- A side box of an air shower, about 100 kg, is craned onto its base by two eye bolts, DIN 580 M10, screwed in through its lid.
- The lid is only 1.0 mm sheet. This part lies under it at each bolt and takes the pull to the lid's edges, where the box's walls hold it.
- From the bolt's axis, the lid's underside is flat for 120 mm toward the skin and 123 toward the chamber.
- Across that, a post's lip lies 33 mm away on one side and the end wall 78 on the other.
- An M10 weld nut, 17 across flats and 8 high, sits below the part on the bolt's axis.
- Load: 500 N a bolt, doubled for jerks.
- Indoors, dry; 480 a year.

A pull in the middle of thin sheet has to reach its edges, so this is a short beam across the box. I fold a channel from 2 mm stainless 304: the web lies flat under the lid and the two flanges point down.

It is 240 long, nearly the full flat, so its ends press close to the walls. The web is 40 wide, which leaves 13 mm to the post's lip, and the nut fits between the flanges.

The flanges are 30 deep. With 1000 N in the middle, the moment is 1000 x 240 / 4 = 60 N m. The section modulus beside the 11 mm bolt hole is about 830 mm³, so the stress is 72 MPa, against a yield of 205.

A flat 2 mm strip 40 wide would have only 27 mm³ and would fold up. The folds do the work, at the cost of two strokes on the brake.

CAD program (OpenSCAD, mm):

```openscad
// Lifting channel. Lies under the lid, its web on z = 0, and spreads an eye bolt's pull to the lid's edges; two lift one side box, not the whole shower.

$fn = 96;

PLATE = 2;
CLEAR_10 = 11;  // clearance hole for M10
LIFT_CHANNEL = [240, 40, 30];  // length, web, flange
eps = 0.01;

// A block below y = 0 with its two upper corners rounded.
module round_top(width, height, r) {
    hull() {
        for (side = [-1, 1])
            translate([side * (width / 2 - r), -r])
                circle(r);
        translate([-width / 2, -height])
            square([width, height - r]);
    }
}

// A section, drawn in y and z, that runs along x.
module length_of(length) {
    rotate([90, 0, 90])
        linear_extrude(length, center = true)
            children();
}

// A channel along x, its web on z = 0 and its flanges downward.
// The inside bend radius is one thickness.
module channel(length, web, flange, t) {
    length_of(length)
        difference() {
            round_top(web, flange, 2 * t);
            translate([0, -t])
                round_top(web - 2 * t, flange - t + eps, t);
        }
}

difference() {
    channel(LIFT_CHANNEL[0], LIFT_CHANNEL[1], LIFT_CHANNEL[2], PLATE);
    translate([0, 0, -PLATE - eps])
        cylinder(d = CLEAR_10, h = PLATE + 2 * eps);
}
```
